- The last layer of an open toroidal transformer. It keeps heavy winding wire from springing, and a rating label beneath it must stay readable. A barcode and a test sticker go on its outer wall, at 216° to 242° and 302° to 308°.
- Underneath, from the axis and mid-height: groups of 2.8 mm wire every 17°, out to radius 96.7 mm and in to 42.8 mm. Their end faces lie 32.6 mm from mid-height at the hole and 31.1 mm at the outer wall. The first and last turns, between about 56° and 140°, ride 0.4 mm higher over a barrier of tape. On the outer wall lie a belt of 0.15 mm tape and, from 247° to 299°, the 0.2 mm label. Between 71° and 119° leads raise the wall to 99.3 mm.
- Two rows of four 4.6 mm leads come out at radius 96.6 mm, 25 mm up: 74.6° to 84.8° and 92.2° to 102.7°. A flattened sleeve, 10.4 x 3.8 mm, comes out near 108°.
- Rubber pads clamp both end faces.
- Finished ring: within a 220 mm circle and 75 mm of height, with a 70 mm hole.
- Losses of 64 W must pass through it. 5,000 a year.

The label calls for a clear material, and the springy wire for one that can be wound under tension. Clear polyester strip on a ring taping machine gives both. Each lap is 0.2 mm thick and its edge stands on the one before, so outside the hole the cover is at most 0.4 mm and hinders the heat little.

There are 106 laps, five to each 17° group. Pulled tight, the film dips 0.5 mm between groups and swells over the leads, where the ring reaches radius 99.7 mm. From 212° to 312° the wall is drawn even, 0.2 mm out as over the label, so that the stickers beside it have a smooth face. The circle is 199.4 mm, the height 67 mm and the hole about 84 mm.

The laps part round each row of four leads, in a slot 5.1 mm wide that leaves 0.25 mm on either side of a lead. A third opening, 10.9 mm wide, lets the sleeve out. The pads take up the small slope of the end faces. The upper face also sinks by up to 2.3 mm between 104° and 116°, where no turns support it.

CAD program (CadQuery, mm):

```python
"""Outer wrap."""

import cadquery as cq
from math import cos, radians, sin, tan

core_od = 179
core_id = 103
core_h = 50
cap_wall = 1.2
cap_room = 2.15  # play, wall and draft at the rim
seam_t = 0.15
seam_ri, seam_ro = core_id / 2 - cap_room - seam_t, core_od / 2 + cap_room + seam_t
build_in, build_out, primary_corner = 3, 1.5, 3
primary_ri, primary_ro, primary_top = seam_ri - build_in, seam_ro + build_out, core_h / 2 + cap_wall + build_in
insulation = 0.4
layer = 3
tape = 0.15
film = 0.2
lap_step = 0.2
label_t = 0.2
lift = 0.4  # the first and last secondary turn ride over the barrier
over_wires = insulation + layer
secondary_turns = 19
first_group = 134
turn_pitch = 17
skew = 2.5
lead_r = 96.6
lead_d = 4.6
exit_z = 25
exit_room = 0.5
lean = 0.18  # degrees round the ring for each mm down: SEC1's leads and the mains sleeve lie aslant
output_leads = [  # angle at the shoulder, lean
    (102.7, lean), (99.2, lean), (95.7, lean), (92.2, lean),  # SEC1
    (84.8, 0), (81.4, 0), (78, 0), (74.6, 0)]  # SEC2
sleeve_angle = 108.2
sleeve_d = 8
sleeve_wall = 0.5
foot_z, flat_w, flat_t, flat_l, neck_l = 4, 10.4, 3.8, 22, 10
laps_a_turn, gap_laps, film_dip, gap_sink = 5, 16, 0.5, 2.3
shoulder_pull, corner_ease, slant_ease = 4, 0.6, 2.4
swell, swell_ramp = 2.45, 14
swell_span, lift_span, sink_span, label_span = (71, 119), (56, 140), (104, 116), (212, 312)  # angles


def polar(r, angle, z=0):
    return cq.Vector(r * cos(radians(angle)), r * sin(radians(angle)), z)


def on_wall(angle, slant, z, r=lead_r):
    """The point at height z on a line that runs down the outer wall from the shoulder at angle."""
    return polar(r, angle + slant * (exit_z - z), z)


def along_wall(angle, slant, z, r=lead_r):
    """A plane at that point, whose z runs up the line and whose y points away from the ring."""
    place, way = on_wall(angle, slant, z, r), on_wall(angle, slant, z + 1, r) - on_wall(angle, slant, z - 1, r)
    return cq.Plane(origin=place, xDir=cq.Vector(place.x, place.y, 0).cross(way), normal=way)


def face_z(r, off=0):
    """Height of the ring's sloping face at radius r, off outside the primary."""
    return primary_top - (build_in - build_out) * (r - primary_ri) / (primary_ro - primary_ri) + off


def section(off, angle=0, wall=0, sink=0, dip=0, tight=0, slant=0):
    """The ring's section, off outside the primary. wall moves that side out, sink lowers the top,
    dip draws the outer shoulders in, tight sharpens all corners and slant the lower ones."""
    ri, ro, corner = primary_ri - off, primary_ro + off + wall, primary_corner + off - tight
    points = [cq.Vector(r, z, 0) for r, z in (
        (ri, -face_z(ri, off)), (ro, -face_z(ro, off)), (ro, face_z(ro, off - sink - dip)), (ri, face_z(ri, off - sink)))]
    radii = [corner - slant, corner - slant + shoulder_pull * dip, corner + shoulder_pull * dip, corner]
    arcs = []  # start and end of each rounded corner
    for k, (point, radius) in enumerate(zip(points, radii)):
        back, ahead = (points[k - 1] - point).normalized(), (points[(k + 1) % 4] - point).normalized()
        reach = radius / tan(back.getAngle(ahead) / 2)
        arcs.append((point + back * reach, point + ahead * reach))
    plane = cq.Plane(origin=(0, 0, 0), xDir=polar(1, angle), normal=polar(1, angle - 90))
    outline = cq.Workplane(plane).moveTo(arcs[-1][1].x, arcs[-1][1].y)
    for start, end in arcs:
        outline = outline.lineTo(start.x, start.y).tangentArcPoint(end, relative=False)
    return outline.close().val()


def within(angle, span, ramp):
    """1 inside a span of angles, falling to 0 over the ramp at both sides."""
    return min(max(1 - max(span[0] - angle, angle - span[1]) / ramp, 0), 1)


def lap_edges():
    """At each edge of a lap, once round the ring: how far outside the primary the film lies, and the shape of its section."""
    start, pitch, wound = first_group + (skew - turn_pitch) / 2, turn_pitch / laps_a_turn, (secondary_turns - 1) * laps_a_turn
    gap_pitch = (360 - wound * pitch) / gap_laps
    for k in range(wound + gap_laps):
        angle = (start + min(k, wound) * pitch + max(k - wound, 0) * gap_pitch) % 360
        raised, label = within(angle, lift_span, swell_ramp), label_t * within(angle, label_span, pitch)
        dip = film_dip if k % laps_a_turn == 0 and not raised else 0
        rise = (swell - lift) * within(angle, swell_span, swell_ramp)
        yield over_wires + lift * raised, dict(angle=angle, wall=tape + rise + (label or -dip), dip=dip, tight=corner_ease,
                                               sink=gap_sink * within(angle, sink_span, pitch / 2), slant=slant_ease * raised)


def arc_slot(left, right, width):
    """A round-ended slot along the leads' circle, between two angles."""
    middle, half = (left + right) / 2, width / 2
    inner, outer = lead_r - half, lead_r + half
    start = polar(inner, left)
    return (
        cq.Workplane("XY", origin=(0, 0, exit_z))
        .moveTo(start.x, start.y)
        .threePointArc(polar(inner, middle), polar(inner, right))
        .threePointArc(polar(lead_r, right) + polar(half, right - 90), polar(outer, right))
        .threePointArc(polar(outer, middle), polar(outer, left))
        .threePointArc(polar(lead_r, left) + polar(half, left + 90), start)
        .close()
        .val()
    )


foot = cq.Workplane(
    along_wall(sleeve_angle, lean, foot_z + flat_l / 2, primary_ro + insulation + flat_t / 2)
).workplane(offset=-flat_l / 2)

edges, laps = list(lap_edges()), []
for (off_a, a), (off_b, b) in zip(edges, edges[1:] + edges[:1]):
    # each lap's edge stands proud on the one before
    outside = cq.Solid.makeLoft([section(off_a + film + lap_step, **a), section(off_b + film, **b)], True)
    inside = cq.Solid.makeLoft([section(off_a, **a), section(off_b, **b)], True)
    laps.append(cq.Workplane(obj=outside).cut(cq.Workplane(obj=inside)).val())
wrap = cq.Workplane().newObject(laps).combine()

# the laps cross on the wall and part round each four leads
for left, right in (output_leads[0], output_leads[3]), (output_leads[4], output_leads[7]):
    way = (along_wall(*left, exit_z).zDir + along_wall(*right, exit_z).zDir).normalized()
    slot = arc_slot(left[0], right[0], lead_d + exit_room)
    wrap = wrap.cut(cq.Workplane(obj=cq.Solid.extrudeLinear(slot, [], way * neck_l)))

sleeve_hole = cq.Sketch().rect(flat_w + exit_room, sleeve_d - 2 * sleeve_wall).vertices().fillet(flat_t / 2)
wrap = wrap.cut(foot.workplane(offset=flat_l - 1).placeSketch(sleeve_hole).extrude(neck_l))

result = wrap
```
